Each of the four shelves in a CO2 incubator holds at least 13 culture plates of 127.76 x 85.48 mm side by side, in moving air at 37 °C and 90% humidity. It slides in two facing channels that start 63 mm behind the chamber's front edge and are 405 mm long, with webs 461.6 mm apart, 15.6 mm of height inside, and 432 mm clear between their lower lips and 446 mm between their upper ones; the chamber's back wall is 525 mm behind that edge. It carries 11.3 kg, spread evenly, without yielding when drawn out 250 mm, comes out by hand for the autoclave and stays in during dry heat at 145 °C; 4,000 are needed a year.

The hard case is the drawn shelf. At 457 x 476 mm it takes three plates by five, and 285 mm of it then hangs in front of the channels. With its own 2.2 kg, each side carries 13.5 x 9.81 x 285/476/2 = 40 N at 143 mm, or 5.7 N m.

The side edges take that. They are folded down 13 mm, and the holes stop 28.5 mm short of them. This angle of 1.2 mm sheet has a modulus of 56 mm³, so the stress is 101 MPa; 304L yields near 200.

The 13 mm edge leaves 2.6 mm under the channels' upper lips, which stop the shelf tipping, and there is 2.3 mm of play at each side. The rear edge turns up 13 mm to keep vessels from sliding off behind. It is 433 mm wide, so it passes between the upper lips.

A grid of 240 holes, 8 mm across, lets air through. The sheet is punched, folded and electropolished.

The part in CadQuery (millimetres):

```python
"""Shelf. The origin is the middle of the top face, 266 mm behind the chamber's
front edge when the shelf is pushed in; -Y is the front and +Z is up."""

import cadquery as cq

THIN = 1.2
SHELF_W, SHELF_D, SHELF_H, SHELF_HOLE, SHELF_PITCH = 457, 476, 13, 8, 28

x, y, t = SHELF_W / 2, SHELF_D / 2, THIN

# Top sheet with both side flanges turned down
sides = (
    cq.Workplane("XZ", origin=(0, y - 4 * t, 0))
    .moveTo(x, -SHELF_H)
    .lineTo(x, -2 * t)
    .tangentArcPoint((-2 * t, 2 * t))
    .lineTo(-x + 2 * t, 0)
    .tangentArcPoint((-2 * t, -2 * t))
    .lineTo(-x, -SHELF_H)
    .lineTo(-x + t, -SHELF_H)
    .lineTo(-x + t, -2 * t)
    .tangentArcPoint((t, t))
    .lineTo(x - 2 * t, -t)
    .tangentArcPoint((t, -t))
    .lineTo(x - t, -SHELF_H)
    .close()
    .extrude(2 * y - 6 * t)
)

# Flange turned down at -Y
down = (
    cq.Workplane("YZ", origin=(2 * t - x, 0, 0))
    .moveTo(0, 0)
    .lineTo(-y + 2 * t, 0)
    .tangentArcPoint((-2 * t, -2 * t))
    .lineTo(-y, -SHELF_H)
    .lineTo(-y + t, -SHELF_H)
    .lineTo(-y + t, -2 * t)
    .tangentArcPoint((t, t))
    .lineTo(0, -t)
    .close()
    .extrude(2 * x - 4 * t)
)

# Flange turned up at +Y
up = (
    cq.Workplane("YZ", origin=(12 - x, 0, 0))
    .moveTo(y - t, SHELF_H)
    .lineTo(y - t, t)
    .tangentArcPoint((-t, -t))
    .lineTo(0, 0)
    .lineTo(0, -t)
    .lineTo(y - 2 * t, -t)
    .tangentArcPoint((2 * t, 2 * t))
    .lineTo(y, SHELF_H)
    .close()
    .extrude(2 * x - 24)
)

holes = (
    cq.Workplane("XY", origin=(0, 0, -6))
    .rarray(SHELF_PITCH, SHELF_PITCH, 15, 16)
    .circle(SHELF_HOLE / 2)
    .extrude(12)
)

result = sides.union(down).union(up).cut(holes)
```
